Inside each narrow hull of a catamaran, a frame holds the shell in shape and takes a cross beam's load. Measure from the hull's middle line and up from the keel. Inside, the ASA shell runs from 46 inboard to 126 outboard at the floor (height 5), 138 each way from 345 to 360 and 129 each way under the deck at 605, with 13 mm corners. Formed shells vary by a millimetre or two.

A metal knee lies on the frame from the inboard wall, 120 wide and 100 high about height 520, and brings 450 N m in the frame's plane. A girder 60 wide and 12 deep runs under the deck, centred 56 inboard; it ends in the frame and brings it load from a portal's foot. A battery on its tray, 152 wide, slides through between heights 90 and 432, centred 23 outboard. Cables pass high on the outboard side, and bilge water along the floor. 24 a year.

The frame bonds to an ASA shell, so I cut it from 6 mm ASA sheet: both then grow alike with heat. The outline stands 3 mm inside the shell all round. That gap takes up the forming's variation and is filled with adhesive.

The battery opening is 156 × 348 mm, starting at height 90, which leaves 2 mm at each side and 6 mm above. Its lower edge carries the tray. The web beside its lower inboard corner is only about 12 mm.

The cable window, 90 × 90 mm with rounded corners, sits outboard at height 515. That keeps the panel whole where the knee is bonded. Over 120 × 100 mm, 450 N m gives about 1.4 MPa of shear at the bond's corners.

A notch takes the girder's end with the same 3 mm gap, and the adhesive in it carries the girder's load into the frame. A 40 mm hole centred just above the floor breaks through the lower edge, so bilge water runs past the frame, apart from the few millimetres that the bond line holds back.

The part in FreeCAD (millimetres):

```python
"""Ring frame."""

import math
import FreeCAD as App
import Part
from FreeCAD import Vector

HULL_WALL, HULL_DRAFT, HULL_EDGE = 5, 2, 18
OUTER_B, INNER_B = 705, 419  # at the sheer joint
SHEER_Z, DECK_Z = 360, 610
KNUCKLE_Z, SIDE_FLARE = 345, 15  # below the knuckle the inboard side leans in, so that the hulls float deep enough to cover tunnels and propellers
HULL_B = (OUTER_B + INNER_B) / 2
BOND = 3
SLOPE = math.tan(math.radians(HULL_DRAFT))
PORTAL_B = 506
BULKHEAD_T = 6
LEVEL_B = 645
FRAME_OPENING, FRAME_WINDOW, LIMBER_Z, LIMBER_D = (156, 348), (90, 90, 73, 515), 10, 40  # the window's width, height and middle
GIRDER_W, GIRDER_T = 60, 12  # carries the portal's foot to two bulkheads
BAY_B = 585  # battery, pump, power panel, foam and drains stand on this line, in the middle of the narrow floor
TRAY_Z = 90


def rounded(corners, inset=0):
    """A face through anticlockwise corners (x, y) or (x, y, radius), drawn in by inset all round."""
    spots = [Vector(c[0], c[1], 0) for c in corners]
    stops = []
    for k, corner in enumerate(corners):
        come = (spots[k] - spots[k - 1]).normalize()
        go = (spots[(k + 1) % len(spots)] - spots[k]).normalize()
        turn = come.getAngle(go)
        left = Vector(-(come + go).y, (come + go).x, 0).normalize()
        at = spots[k] + left * (inset / math.cos(turn / 2))
        if len(corner) > 2:
            radius = corner[2] - inset
            leg = radius * math.tan(turn / 2)
            stops.append((at - come * leg, at + left * (radius / math.cos(turn / 2) - radius), at + go * leg))
        else:
            stops.append((at,))
    edges = []
    for here, then in zip(stops, stops[1:] + stops[:1]):
        if len(here) > 1:
            edges.append(Part.Arc(*here).toShape())
        edges.append(Part.LineSegment(here[-1], then[0]).toShape())
    return Part.Face(Part.Wire(edges))


def oblong(length, width, radius, x=0, y=0):
    """The corners of a rectangle about (x, y)."""
    return [(x + i * length / 2, y + j * width / 2, radius) for i, j in ((-1, -1), (1, -1), (1, 1), (-1, 1))]


def leaned(z, flare):
    """How far the inboard side is drawn in under the knuckle, beyond its draft."""
    return max(KNUCKLE_Z - z, 0) * (math.tan(math.radians(flare)) - SLOPE)


def half_room(z):
    """Half of the hull's inside width at the height z, without the lean of its inboard side."""
    return (OUTER_B - INNER_B) / 2 - HULL_WALL - abs(z - SHEER_Z) * SLOPE


def hull_section(inset):
    """The hull's inside at the frame, round the portal girder, drawn in by inset. x points outboard, y is the height above the keel."""
    floor, top, corner = HULL_WALL, DECK_Z - HULL_WALL, HULL_EDGE - HULL_WALL  # the keel is level here
    notch = [(PORTAL_B - HULL_B + k * GIRDER_W / 2, top - depth) for k, depth in ((1, 0), (1, GIRDER_T), (-1, GIRDER_T), (-1, 0))]
    return rounded([(half_room(floor), floor, corner), (half_room(SHEER_Z), SHEER_Z), (half_room(top), top, corner), *notch,
                    (-half_room(top), top, corner), (-half_room(SHEER_Z), SHEER_Z), (-half_room(KNUCKLE_Z), KNUCKLE_Z),
                    (leaned(floor, SIDE_FLARE) - half_room(floor), floor, corner)], inset)


up = Vector(0, 0, BULKHEAD_T)

bulkhead = hull_section(BOND).extrude(up)
limber = Part.makeCylinder(LIMBER_D / 2, BULKHEAD_T + 2, Vector(LEVEL_B - HULL_B, LIMBER_Z, -1))
bulkhead = bulkhead.cut(limber)  # bilge water runs to the pump
opening = rounded(oblong(*FRAME_OPENING, 6, BAY_B - HULL_B, TRAY_Z + FRAME_OPENING[1] / 2)).extrude(up)
bulkhead = bulkhead.cut(opening)
window = rounded(oblong(*FRAME_WINDOW[:2], 15, *FRAME_WINDOW[2:])).extrude(up)
bulkhead = bulkhead.cut(window)

result = bulkhead
Part.show(result)
```
